On a benchtop filling machine the upright body of the nozzle axis is bolted to a horizontal carriage and guides a slide 62 mm wide; 150 are needed a year, in a room where liquids splash. From the centre of its back face, the carriage's M4 threads lie 30 mm to each side, 48 above and 44 below; a rail 15 mm wide and 190 long, with M3 screws every 40 mm, stands on the centre line with its middle 4 below; M4 screws 26 mm to each side hold a screw bearing in front, 99.5 up, and a motor plate behind, 114 up; an M8 sensor sits 72 up and 33 to one side. A belt loop 21 mm wide passes from front to back in the top 15 mm, end plates close the body 136 mm above and below, and 70 N hang up to 90 mm ahead of the rail.

Rail, bearing, motor and end plates all need one straight body, open in front for the slide. That is a channel, so I take a 6063 profile, saw it to 272 mm, then groove, notch and drill it.

It is 95 mm wide. The floor is 9 mm thick, and a groove 1 mm deep and 15.1 wide sets the rail straight and leaves 8 mm of thread for its M3 screws. The rail's front stands 18 mm ahead of the carriage, so the load's moment there is 70 N x 108 mm = 7.6 N m, which the floor passes to four M4 screws spread 60 x 92 mm.

The walls are 5 mm and rise to 42 mm. Along their front edges they thicken to 9 mm beads that take the M4 end screws, two at each end; two more go in the floor. Between the beads 77 mm stay open, 7.5 on each side of the slide.

A notch 28 mm wide and 15 deep in the upper end lets the belt through.

CAD program (FreeCAD, mm):

```python
"""Z base, drawn lying on its back: from the centre of the back face x runs up, y to the left as seen from the front, and z to the front."""

import math

import FreeCAD as App
import Part
from FreeCAD import Vector

PITCH = {3: 0.5, 4: 0.7, 5: 0.8, 6: 1.0, 8: 1.25}
CLEAR = {3: 3.4, 4: 4.5, 5: 5.5, 6: 6.6}
MGN15 = dict(w=15, h=10, pitch=40, top=16, wide=32, long=42, holes=(20, 25), deep=4)
BASE_WALL = 5
SEAT_LIP = 1
BEAM_Z = 616
Z_BASE_HOLES = [(a, b) for a in (-30, 30) for b in (-46, 46)]  # to the side and up, from a level 2 above the origin
Z_MID = 614
Z_LENGTH = 272
Z_WIDTH = 95
Z_FLOOR = 9
Z_WALL = 42
Z_END = Z_LENGTH / 2
Z_RAIL = 190
Z_RAIL_AT = -4
Z_SEAT = Z_FLOOR - SEAT_LIP
Z_PORTS = [(s * 43, h) for s in (-1, 1) for h in (4.5, 37.5)]
SUPPORT_AT = 92
SUPPORT_T = 15
SUPPORT_HOLE = 26
Z_MOTOR_FACE = 110
Z_PLATE_T = 8
Z_PLATE_HOLE = 26
Z_SENSOR = (72, 33)
PZ = (0, 0, 1)


def both(size):
    return (-size / 2, size / 2)


def on_x(x, points):
    return [(x, *p) for p in points]


def on_z(z, points):
    return [(*p[:2], z) for p in points]


def block(xs, ys, zs):
    size = [max(s) - min(s) for s in (xs, ys, zs)]
    return Part.makeBox(*size, Vector(min(xs), min(ys), min(zs)))


def drill(shape, points, way, d, depth):
    for p in points:
        shape = shape.cut(Part.makeCylinder(d / 2, depth, Vector(*p), Vector(*way)))
    return shape


def tap(shape, points, way, d, depth):
    """Blind threads, with the tap drill three pitches deeper."""
    shape = drill(shape, points, way, d, depth)
    return drill(shape, points, way, d - PITCH[d], depth + 3 * PITCH[d])


def outline(x, corners):
    """A polygon; a third number rounds that corner."""
    points = [Vector(x, *c[:2]) for c in corners]
    spans = []
    for k, corner in enumerate(corners):
        p = points[k]
        if len(corner) < 3:
            spans.append((p, None, p))
            continue
        radius = corner[2]
        a = (points[k - 1] - p).normalize()
        b = (points[(k + 1) % len(points)] - p).normalize()
        angle = a.getAngle(b) / 2
        reach = radius / math.tan(angle)
        middle = p + (a + b).normalize() * (radius / math.sin(angle) - radius)
        spans.append((p + a * reach, middle, p + b * reach))
    edges = []
    last = spans[-1][2]
    for start, middle, end in spans:
        edges.append(Part.LineSegment(last, start).toShape())
        if middle is not None:
            edges.append(Part.Arc(start, middle, end).toShape())
        last = end
    return Part.Face(Part.Wire(edges))


def symmetric(half):
    """An outline from its half at positive y."""
    return [*half, *[(-p[0], *p[1:]) for p in reversed(half)]]


def rounded(centre, w, h, r, depth):
    x, y = centre
    body = Part.makeBox(w, h, depth, Vector(x - w / 2, y - h / 2, 0))
    return body.makeFillet(r, [e for e in body.Edges if e.BoundBox.ZLength > depth / 2])


def rail_holes(guide, length, x=0, ys=(0,)):
    count = int((length - 20) / guide["pitch"]) + 1
    return [(x + (k - (count - 1) / 2) * guide["pitch"], y) for y in ys for k in range(count)]


Z_FIXINGS = [(BEAM_Z - Z_MID + b, a) for a, b in Z_BASE_HOLES]
SUPPORT_FIXINGS = [(SUPPORT_AT + SUPPORT_T / 2, y) for y in both(2 * SUPPORT_HOLE)]
Z_PLATE_FIXINGS = [(Z_MOTOR_FACE + Z_PLATE_T / 2, y) for y in both(2 * Z_PLATE_HOLE)]


def z_base_section():
    """Extruded channel with grooved sides; the beads on its walls take the end screws."""
    out = Z_WIDTH / 2
    grooves = [p for z in (15, 27) for p in ((out, z), (out - 0.8, z + 0.8), (out, z + 1.6))]
    half = [(out, 0, 0.5), *grooves, (out, Z_WALL, 3), (out - 9, Z_WALL, 3), (out - 9, Z_WALL - 9, 1), (out - BASE_WALL, Z_WALL - 12), (out - BASE_WALL, Z_FLOOR, 2)]
    return outline(-Z_END, symmetric(half))


base = z_base_section().extrude(Vector(Z_LENGTH, 0, 0))
base = base.cut(block(both(Z_LENGTH), both(MGN15["w"] + 0.1), (Z_SEAT, Z_FLOOR)))
base = drill(base, on_z(0, rail_holes(MGN15, Z_RAIL, Z_RAIL_AT)), PZ, 3, Z_SEAT)
base = drill(base, on_z(0, Z_FIXINGS + SUPPORT_FIXINGS + Z_PLATE_FIXINGS), PZ, CLEAR[4], Z_FLOOR)
base = drill(base, [(*Z_SENSOR, 0)], PZ, 8, Z_FLOOR)
base = base.cut(rounded((Z_END, 0), 30, 28, 6, Z_FLOOR))  # way for the belt
for s in (-1, 1):
    base = tap(base, on_x(s * Z_END, Z_PORTS), (-s, 0, 0), 4, 10)

result = base
Part.show(result)
```
